- Four of these stand a wet countertop appliance on a smooth bench; 240,000 a year.
- Holes in the case: 8.6 mm. Two go through a floor 2.5 mm thick and are open behind; two are the mouths of deep bores of the same width.
- The case's underside is to stand 3 mm above the bench.
- Weight: 15 N filled. With a 100 N hand on top and only two feet bearing, one foot takes about 58 N.
- It is pushed in by hand from below and must not drop out when the unit is carried.
- Water and detergent run over it.

Grip on a wet bench and a plug that folds into its hole both ask for rubber. EPDM stands water and detergent, and the foot is compression moulded, parted at its shoulder.

The pad is 12 mm across and 3 mm thick, with a 1 mm rounded edge. On its 10 mm flat, 58 N makes 0.7 MPa, which such rubber bears.

The plug is 8.9 mm thick for the first 2.5 mm, just the floor's thickness. Above that a barb of 9.3 mm springs out behind the floor. In the deep bores it can't spring out, and holds by its squeeze instead. The barb tapers to 7.8 mm, so it finds the hole. A 4.5 mm hollow up the middle lets it fold on the way in, and lets it strip from the mould.

The model, in CadQuery:

```python
"""Foot."""

import cadquery as cq

BASE = 3
TOWER_BORE = 8.6
FOOT_D, FOOT_STEM = 12, 5

barb = (
    cq.Workplane("XZ")
    .polyline([
        (0, BASE + FOOT_STEM / 2),
        (TOWER_BORE / 2 + 0.35, BASE + FOOT_STEM / 2),
        (TOWER_BORE / 2 - 0.4, BASE + FOOT_STEM),
        (0, BASE + FOOT_STEM),
    ])
    .close()
    .revolve(360, (0, 0, 0), (0, 1, 0))
)
bore = cq.Workplane("XY", origin=(0, 0, BASE)).circle(2.25).extrude(FOOT_STEM)

foot = (
    cq.Workplane("XY")
    .circle(FOOT_D / 2)
    .extrude(BASE)
    .faces("<Z")
    .edges()
    .fillet(1)
    .union(cq.Workplane("XY").circle(TOWER_BORE / 2 + 0.15).extrude(BASE + FOOT_STEM / 2))  # a barbed plug
    .union(barb)
    .cut(bore)
)

result = foot
```
